- Passes the push of a pipette's carriage to two rods that eject the tip.
- Datum: the Ø3 guide rod it slides on, and the underside of the upper stop. x right, y back.
- Stops on the frame: x 4.5 to 9.9, y 1.9 to 3.4. The lower one's top is at -20.5; travel is 7.
- The carriage presses at height 0, x -9.3 to -7.5.
- Rods: Ø2 with Ø1.4 end faces, at x -5.5 and 6.5. At rest they hang by Ø4 clips, undersides at -9.5, tops at -5.5. They may rise 2 before being driven.
- Each rod has a spring, Ø2.9, 5.2 long. It stands on a 0.4 sheet-metal flag that lies on the 0.4 clips; clips and flag go in from the front. The flag's tongue, 1.5 wide at x 3.4, reaches back to y 2.8.
- Return spring below: Ø4.4, up to 4.4 N, upper end at -11.5.
- Limits: walls at y ±3.4, a Ø9.9 cylinder at x -15, a board from x 10.7.
- Ejection: 30 N. Dry; 1,000 a year.

It slides dry on a steel rod, so it is acetal, milled. The stops are 20.5 apart and the travel is 7, so the block is 13.5 high. Its back lies at y 3.2 and overlaps the stops by 1.3.

A slot from the front makes two jaws, joined by a 1.1 mm web at the back. The clips rest on the lower jaw, 4 mm thick. The slot is 3.6 high at the rods, enough for clip, flag and 2 mm of lift. A land in the middle carries the flag at clip height, so the clips slide in under it. A keyway through the web holds the flag's tongue.

Ø3.1 holes from below take rods and springs and end 10 mm up. The rod tops meet these floors after 2 mm and are driven there: 30 N on one Ø1.4 end is 20 MPa.

The guide hole is Ø3.08. A recess 2 deep below it centres the return spring. It is Ø4.7: the spring's own Ø4.4 would leave no room for its tolerance or for its growth of about 0.05 when pressed, and the recess takes in about one working coil, which would rub on the wall at each stroke. The spring, Ø3.6 inside, can shift by 0.15 and still clears the guide rod by 0.15. The recess's wall is thinnest at the front, 0.75; to the nearer rod hole it is 1.6. Nothing grips the spring, so it is held by hand until the guide rod is through it.

The model, in CadQuery:

```python
"""Pusher. The origin lies on the guide rod's axis, at the pusher's underside: at rest, z = 0 is the brief's height -13.5."""

import cadquery as cq

THICK = 13
ROOM_BAR = 16.5
DOSE = 38
TIP_LIFT = 2
GUIDE_X = 50.5
GUIDE_D = 3
SLIDER_Y = 3.1
CARRIAGE_Z = 88.8
CARRIAGE_TOE = 2.8
RODS = (45, 57)
PUSHER_X, PUSHER_BACK, PUSHER_WEB = (41, 60.4), 3.2, 2.1
PUSHER_TOP = CARRIAGE_Z - CARRIAGE_TOE - DOSE
PUSHER_H, PUSHER_FOOT, PUSHER_JAW, PUSHER_SLOT = 13.5, 4, 6, 3.6
TIP_SPRING_SEAT = 3.1
RETURN_SEAT = 2
FLAG_KEY_X = 3.4
FLAG_KEY_WAY = 2
PUSHER_Z = PUSHER_TOP - PUSHER_H
CLIP_T = 0.4
TIP_FLAG_T = 0.4
GUARD_FLOOR = 1
RETURN_SPRING = (0.4, 4.4, 13, 28.5, PUSHER_Z + RETURN_SEAT - ROOM_BAR - GUARD_FLOOR)


def upright(y):
    """The plane at that y, with x and height as its axes."""
    return cq.Workplane("XZ", origin=(0, y, 0))


def hole(x, z, d, depth, mouth):
    """A hole upwards from (x, 0, z), with a 45 degree mouth."""
    return (
        cq.Workplane("XZ", origin=(x, 0, z))
        .polyline([(0, 0), (d / 2 + mouth, 0), (d / 2, mouth), (d / 2, depth), (0, depth)])
        .close()
        .revolve(360, (0, 0), (0, 1))
    )


def pusher_slot(y):
    """The slot for the tip flag. The flag lies on a land in the middle, so that the clips slide in under it."""
    left, right, top = PUSHER_X[0] - GUIDE_X - 3, PUSHER_X[1] - GUIDE_X + 3, PUSHER_FOOT + PUSHER_SLOT
    land = RODS[0] - GUIDE_X + 3.3, RODS[1] - GUIDE_X - 3.3
    way = (
        upright(y)
        .moveTo(left, PUSHER_FOOT + CLIP_T)
        .lineTo(right, PUSHER_FOOT + CLIP_T)
        .lineTo(right, top)
        .lineTo(left, top)
        .close()
        .extrude(THICK)
    )
    for end, edge, r in ((left, land[0], 1.1), (right, land[1], -1.1)):
        way = way.union(
            upright(y)
            .moveTo(end, PUSHER_FOOT)
            .lineTo(edge - r, PUSHER_FOOT)
            .tangentArcPoint((r, abs(r)))
            .lineTo(edge, top)
            .lineTo(end, top)
            .close()
            .extrude(THICK)
        )
    return way


def flag_key_way():
    return (
        upright(PUSHER_WEB - 0.1)
        .center(FLAG_KEY_X, PUSHER_FOOT + CLIP_T + (TIP_FLAG_T + TIP_LIFT) / 2)
        .slot2D(TIP_FLAG_T + TIP_LIFT + FLAG_KEY_WAY, FLAG_KEY_WAY, 90)
        .extrude(-THICK)
    )


left, right = [x - GUIDE_X for x in PUSHER_X]
# it holds the rods' springs and the flag on the bench, and the return spring has play in its recess; the rods hang on its lower jaw, and the floors of the springs' seats drive them down
pusher = (
    cq.Workplane("XY", origin=(left, -SLIDER_Y, 0))
    .box(right - left, PUSHER_BACK + SLIDER_Y, PUSHER_H, centered=False)
    .cut(pusher_slot(PUSHER_WEB))
    .cut(flag_key_way())
    .cut(cq.Workplane("XY").circle((RETURN_SPRING[1] + 0.3) / 2).extrude(RETURN_SEAT))
    .cut(hole(0, RETURN_SEAT, GUIDE_D + 0.08, PUSHER_H, mouth=0.2))
)
for x in RODS:
    pusher = pusher.cut(hole(x - GUIDE_X, 0, TIP_SPRING_SEAT, PUSHER_FOOT + PUSHER_JAW, mouth=0.2))

result = pusher
```
